- Marks and scribes wood, leather and unhardened steel at the end of a divider's leg.
- The leg offers a round socket, 2.75 mm in diameter and 9 mm deep with a flat floor. Datum: the centre of its mouth, with the socket's axis as x.
- The tip must lie 39 mm out from the mouth and 2.8 mm to the inner side of the axis.
- An identical point faces it, mirrored about a plane 3 mm to the inner side. With the tool closed, the two may touch only near their tips.
- Worst load: 20 N on the tip along the tool's centreline, while the leg leans 24° outward from that line.
- The tip's position is trimmed at assembly by turning the point in its socket.
- Needed: 6,000 a year.

To scratch steel the tip must be hard, so this is O1 tool steel, tempered to about 56 HRC. I start from 2.7 mm wire and leave the shank as drawn: it slips into the socket with 0.05 mm to spare, stands on the floor and is bonded there. A chamfer helps it in.

The 2.8 mm offset comes from a gentle bend, 5.5° on a 120 mm radius, made while the wire is soft. Because of the bend, turning the shank shifts the tip, which gives the trim.

The last 16.5 mm taper in a slightly bulging curve to 0.6 mm, then in a short cone to a 0.1 mm tip. About 7 mm of straight wire stays behind the taper, so a plain collet can hold it for turning and for grinding after hardening.

The load crosses the tip at 18.5°, or 6.3 N sideways. At 1.1 mm back that is 330 MPa, which O1 carries easily; the sharp end may blunt.

The part in FreeCAD (millimetres):

```python
"""Point."""

from math import cos, radians, sin, sqrt

import FreeCAD as App
import Part
from FreeCAD import Vector

REACH = 200                     # pivot to tip
CHAMFER = 0.3
LEG_L = 161
NOSE_Y = 3
SOCKET_L = 9
POINT_D, TAPER_D, TAPER_L, TAPER_R = 2.7, 0.6, 16.5, 200
TIP_D, TIP_L, TIP_Y = 0.1, 1.1, 0.2
CURVE_R, CURVE_ANGLE = 120, 5.5
TIP_RUN = (NOSE_Y - TIP_Y - CURVE_R * (1 - cos(radians(CURVE_ANGLE)))) / sin(radians(CURVE_ANGLE))
ROOT_RUN = REACH - LEG_L - CURVE_R * sin(radians(CURVE_ANGLE)) - TIP_RUN * cos(radians(CURVE_ANGLE))
TIP = App.Placement(
    Vector(LEG_L - REACH, TIP_Y - NOSE_Y, 0),
    App.Rotation(Vector(0, 0, 1), CURVE_ANGLE),
)

curve_start = Vector(-ROOT_RUN, 0, 0)
curve_end = Vector(
    -ROOT_RUN - CURVE_R * sin(radians(CURVE_ANGLE)),
    -CURVE_R * (1 - cos(radians(CURVE_ANGLE))),
    0,
)

root = Part.makeCylinder(POINT_D / 2, SOCKET_L + ROOT_RUN, curve_start, Vector(1, 0, 0))
root = root.makeChamfer(
    CHAMFER, [e for e in root.Edges if abs(e.CenterOfMass.x - SOCKET_L) < 1e-4]
)

section = Part.Face(Part.Wire(Part.Circle(curve_start, Vector(1, 0, 0), POINT_D / 2).toShape()))
curve = section.revolve(Vector(-ROOT_RUN, -CURVE_R, 0), Vector(0, 0, 1), CURVE_ANGLE)

shank = Part.makeCylinder(
    POINT_D / 2,
    TIP_RUN - TAPER_L,
    curve_end,
    Vector(-cos(radians(CURVE_ANGLE)), -sin(radians(CURVE_ANGLE)), 0),
)

taper_start = Vector(TIP_L, TAPER_D / 2, 0)
taper_end = Vector(TAPER_L, POINT_D / 2, 0)
chord = taper_end - taper_start
sagitta = TAPER_R - sqrt(TAPER_R**2 - (chord.Length / 2) ** 2)
outward = Vector(-chord.y, chord.x, 0).normalize()
taper_mid = (taper_start + taper_end) * 0.5 + outward * sagitta

taper_arc = Part.Arc(taper_start, taper_mid, taper_end).toShape()
taper_lines = Part.makePolygon([
    taper_end,
    Vector(TAPER_L, 0, 0),
    Vector(0, 0, 0),
    Vector(0, TIP_D / 2, 0),
    taper_start,
])
profile = Part.Face(Part.Wire([taper_arc] + taper_lines.Edges))
taper = profile.revolve(Vector(0, 0, 0), Vector(1, 0, 0), 360)
taper.Placement = TIP

point = root.multiFuse([curve, shank, taper])

result = point
Part.show(result)
```
